- Skin for a steered wheel fork; two equal pieces close one fork. It keeps water and dirt from running down on to crown, boards and plugs.
- Datum: steering axis and floor (z); y along the axle.
- Fork legs: 84 wide, y 39 to 59, rounded about the axle at z 77, tops at z 184. Axle ends reach y 66.
- Crown: ears with M3 threads from below at (±51, ±41), underside z 165.5.
- Tyre: Ø154, 48 wide, between the legs.
- Above, not turning with the fork: a ring Ø129 with its underside at z 188. A seal on the crown reaches R41.
- A fixed sleeve, Ø135, ends at z 213, and an arm at z 233. The fork rises up to 18 toward both.
- Free turning room: R100.
- 160 a year.

When the fork rises 18 mm, the fixed sleeve dips into the cover. The top opening is therefore 137.6 mm across, 1.3 mm clear of the sleeve all round, and the rim at z 206 still stays under the arm.

Each piece is half of a round crown, 150 mm across, with one leg skin 90 mm wide hanging from it. It slides on from the side, and two M3 screws from below hold it. A rib low inside, 0.2 mm off the leg, is there to bear on it. A plain round wall would clear the leg's two outer edges by under 0.1 mm and touch them first, and a print can stray by 0.3 mm. Along both edges the wall is therefore cut back to 0.6 mm beyond the leg's face, which leaves 1.8 mm of it. Printed PA12 with 2.5 mm walls suits the closed shape and the inner details, which a mould could not release simply.

Water that runs down the sleeve lands on a gutter at z 184.3, just over the crown. A lip round its 84 mm hole keeps the water from the seal. Two 5 mm pipes at x ±66 take it through the floor and drop it over the tyre, clear of the boards. But the two pieces meet with a 0.3 mm gap, which also cuts through gutter and lip and would let water drip on to the crown. A 1 mm bead of silicone therefore goes on these edges of the second piece's gutter and lip before it slides on. It is a neutral-curing kind, since acetic acid would attack the boards. On the lip it is laid no higher than 1 mm below the top: pressed to 0.3 mm, it spreads by 0.8 mm each way, which closes the lip to 0.2 mm below its top and keeps silicone off the ring, only 0.5 mm above. Whoever opens the fork cuts the bead and lays a new one.

CAD program (CadQuery, mm):

```python
"""Fork cover. Half of the fork's skin; it slides on from the side. The origin is on the steering axis at the floor, Y along the axle."""

import cadquery as cq

WHEEL_R = 77
FORK_R, FORK_W, FORK_GAP, FORK_Z, FORK_BEVEL_Z, FORK_TOP_Z, FORK_TOP_R, FORK_BLEND = 75, 90, 78, 163, 197, 206, 70, 4
SKIN = 2.5
SEAM = 0.6
LEG_T = 20
LEG_TOP_Z = 184
CROWN_Z = FORK_Z + SKIN
COVER_SCREW = (51, 41)
GUTTER_R, GUTTER_T, GUTTER_LIP, DRAIN, DRAIN_D = 42, 2, 1.2, (66, 8), 5
CLEAR = {3: 3.4, 4: 4.5, 5: 5.5, 6: 6.6, 8: 9}


def disc(d, start, end, places=((0, 0),)):
    return cq.Workplane("XY", origin=(0, 0, start)).pushPoints(places).circle(d / 2).extrude(end - start)


def block(x, y, z):
    """A box between two bounds in each direction."""
    size = [b - a for a, b in (x, y, z)]
    return cq.Workplane("XY").box(*size).translate(tuple(sum(bounds) / 2 for bounds in (x, y, z)))


def across(width):
    return -width / 2, width / 2


def turned(points):
    return cq.Workplane("XZ").polyline(points).close().revolve(360, (0, 0, 0), (0, 1, 0))


axle = cq.Plane(origin=(0, FORK_GAP / 2, WHEEL_R), xDir=(-1, 0, 0), normal=(0, 1, 0))


def leg_outline(width, height):
    return (
        cq.Workplane(axle)
        .moveTo(-width / 2, height)
        .lineTo(-width / 2, 0)
        .threePointArc((0, -width / 2), (width / 2, 0))
        .lineTo(width / 2, height)
        .close()
    )


inner = FORK_R - SKIN
half = block(across(4 * FORK_R), (SEAM / 4, 2 * FORK_R), (0, FORK_TOP_Z + 10))

room = (
    leg_outline(FORK_W - 2 * SKIN, FORK_TOP_Z)
    .extrude(FORK_R, both=True)
    .union(block(across(2 * FORK_R), across(2 * FORK_R), (CROWN_Z, FORK_TOP_Z)))
    .intersect(turned([
        (0, 0), (inner, 0), (inner, FORK_BEVEL_Z - 1),
        (FORK_TOP_R - 1.2, FORK_TOP_Z - 3), (FORK_TOP_R - 1.2, FORK_TOP_Z), (0, FORK_TOP_Z),
    ]))
    # Relieves the round wall at the leg's outer edges, so that the rib touches first; the gutter closes its top
    .union(leg_outline(FORK_W - 2 * SKIN, LEG_TOP_Z + 1 - WHEEL_R).extrude(LEG_T + 0.6))
)

leg = (
    leg_outline(FORK_W, FORK_Z - WHEEL_R)
    .extrude(FORK_R)
    .intersect(disc(2 * FORK_R, 0, FORK_Z))
    .edges()
    .filter(lambda e: e.Center().z < FORK_Z - 1 and e.Center().y > FORK_GAP / 2 + LEG_T / 2 + 1)
    .fillet(FORK_BLEND)
)
crown = (
    turned([(0, FORK_Z), (FORK_R, FORK_Z), (FORK_R, FORK_BEVEL_Z), (FORK_TOP_R, FORK_TOP_Z), (0, FORK_TOP_Z)])
    .edges("%CIRCLE")
    .edges(">>Z[1]")
    .fillet(2 * FORK_BLEND)
    .intersect(half)
)
cover = leg.union(crown).cut(room)
cover = cover.union(
    block(across(3), (FORK_GAP / 2 + LEG_T + 0.2, inner + 1), (WHEEL_R - 29, WHEEL_R - 13))  # a rib that bears on the leg
)

# A gutter roofs crown and legs; what runs down the sleeve leaves through two pipes over the tyre
# Silicone seals gutter and lip where the two pieces meet
floor, drains = LEG_TOP_Z + 0.3, [(side * DRAIN[0], DRAIN[1]) for side in (-1, 1)]
gutter = (
    disc(2 * inner + 2, floor, floor + GUTTER_T)
    .union(disc(2 * (GUTTER_R + GUTTER_T), floor, floor + GUTTER_T + GUTTER_LIP))
    .cut(disc(2 * GUTTER_R, floor, FORK_TOP_Z))
    .intersect(half)
)
cover = (
    cover.union(gutter)
    .union(disc(DRAIN_D + 3, CROWN_Z, floor, drains))
    .cut(disc(DRAIN_D, FORK_Z, floor + GUTTER_T, drains))
    .cut(disc(CLEAR[3], FORK_Z, CROWN_Z, [(side * COVER_SCREW[0], COVER_SCREW[1]) for side in (-1, 1)]))
)

result = cover
```
